- Carries three insulators for the supply's copper links behind an upright steel plate, and closes the right side of a clear shroud round them.
- Datum: x to the right from the insulators' foot plane, y back from the plate's rear face, z up from the shroud's lower edge.
- Insulators: 40 high, on the left; M8 bolts at (y, z) 53, 200; 113, 260; 173, 320.
- Plate: M5 threads at x 37, z 50 and 320.
- Shroud: 3 mm sheet, z 0 to 365. Its rear sheet's inner face is at y 208, and its right edge at x 25. Top and bottom turn forward with inside radii of 3. M5 screws enter it from behind at x 15, z 50 and 320.
- Load: in a short circuit each link pushes its insulator with about 1 kN, 45 mm from the foot plane.
- One a cabinet, 400 a year.

Three faces are asked for: one on the plate, one under the insulators and one behind the shroud's sheet. A single sheet with two bends gives all three. It is 2 mm galvanised steel, punched on a turret and folded, and needs no paint.

The front flange reaches to x 47, with clearance holes over the plate's threads. The web lies behind the insulators' feet and has three 9 mm holes. The rear flange turns to the right as far as x 25, level with the shroud's edge. Drawn and tapped M5 collars in it take the shroud's screws, so no nut has to be held behind it.

The height follows from the shroud: 365 less two sheets and two bend radii leaves 353, and the bracket is 352.

The weak spot is the web. Each link tips its insulator with 1 kN × 45 mm = 45 N m. The folds on both sides stiffen the sheet, 35 to 53 mm from the outer bolts, but only a short-circuit test can prove it.

The model, in build123d:

```python
"""Supply bracket. Behind the bus plate, which is the brief's upright plate, it carries the links' rear insulators and the shroud, and closes the shroud's right side.
Drawn in the cabinet's coordinates: the brief's datum lies at x 168, y 302, z 1290."""

from build123d import *

PLATE_T = 2  # the bracket and the bus plate
CLEAR = {3: 3.4, 4: 4.5, 5: 5.5, 6: 6.6, 8: 9, 10: 11, 12: 13.5}  # clearance holes, ISO 273
COLLAR_H = {4: 1.5, 5: 1.5, 6: 2}  # drawn collars give sheet four threads and more
POST_W = 30
MULLION_X = 200  # web of a post at the cabinet's front
BUS_PLATE_Y = 300
BAY_RIGHT = MULLION_X - POST_W - PLATE_T
SHIELD_T = 3
BAR_W = 30
INCOMING_END = 1595
SUPPLY_Y = 415
SUPPLY_PITCH = 60
SUPPLY_YS = [SUPPLY_Y + k * SUPPLY_PITCH for k in (-1, 0, 1)]
SUPPLY_ZS = [INCOMING_END + BAR_W / 2 - k * SUPPLY_PITCH for k in (2, 1, 0)]
SHROUD_X, SHROUD_Y, SHROUD_Z = (82, 193), (305, 510), (1290, 1655)  # round the links' tails and the cables' lugs
SUPPLY_BRACKET_SCREWS, SHROUD_SCREWS = ([(x, z) for z in (1340, 1610)] for x in (205, 183))
UP = (Align.CENTER, Align.CENTER, Align.MIN)
CUT = Mode.SUBTRACT
FRONT = (0, -1, 0)


def holes(d, points, axis="z", reach=4):
    """Holes along an axis, which reach so far to each side of their points."""
    with Locations(*points):
        Cylinder(d / 2, 2 * reach, rotation={"x": (0, 90, 0), "y": (90, 0, 0), "z": (0, 0, 0)}[axis], mode=CUT)


def aimed(point, way):
    return Plane(origin=point, z_dir=way).location


def collars(d, t, points, way):
    """Drawn and tapped collars in a sheet t thick. The screws enter at the points and run this way."""
    with Locations(*[aimed(point, way) for point in points]):
        Cylinder((d + t) / 2, t + COLLAR_H[d], align=UP)
        Cylinder(d / 2, t + COLLAR_H[d], align=UP, mode=CUT)


def prism(sketch, z0, z1, mode=Mode.ADD, draft=0):
    """A sketch extruded from z0 to z1; with draft it narrows on the way."""
    extrude(Pos(0, 0, z0) * sketch, amount=z1 - z0, taper=draft, mode=mode)


def at_y(y, points):
    return [(x, y, z) for x, z in points]


def folded(line, t, r=None):
    """The section of a strip t thick, folded along its middle line with inside radius r (one thickness if left out)."""
    r, points = r or t, [Vector(*p) for p in line]
    ways = [(b - a).normalized() for a, b in zip(points, points[1:])]
    normals = [Vector(-w.Y, w.X) for w in ways]
    mitres = [normals[0], *((a + b) / (1 + a.dot(b)) for a, b in zip(normals, normals[1:])), normals[-1]]
    left, right = ([p + m * side * t / 2 for p, m in zip(points, mitres)] for side in (1, -1))
    with BuildSketch() as section:
        Polygon(*right, *left[::-1], align=None)
        for k in range(1, len(points) - 1):
            inner, outer = (left, right) if ways[k - 1].cross(ways[k]).Z > 0 else (right, left)
            fillet(section.vertices().sort_by_distance(inner[k])[0], r)
            fillet(section.vertices().sort_by_distance(outer[k])[0], r + t)
    return section.sketch


x, y, back = BAY_RIGHT + PLATE_T / 2, BUS_PLATE_Y + 1.5 * PLATE_T, SHROUD_Y[1] - PLATE_T / 2
inset = 2 * SHIELD_T + 0.5
with BuildPart() as bracket:
    prism(folded([(SUPPLY_BRACKET_SCREWS[0][0] + 10, y), (x, y), (x, back), (SHROUD_X[1], back)], PLATE_T), SHROUD_Z[0] + inset, SHROUD_Z[1] - inset)
    holes(CLEAR[5], at_y(y, SUPPLY_BRACKET_SCREWS), "y")
    holes(CLEAR[8], [(x, v, z) for v, z in zip(SUPPLY_YS, SUPPLY_ZS)], "x")
    collars(5, PLATE_T, at_y(SHROUD_Y[1], SHROUD_SCREWS), FRONT)

result = bracket.part
```
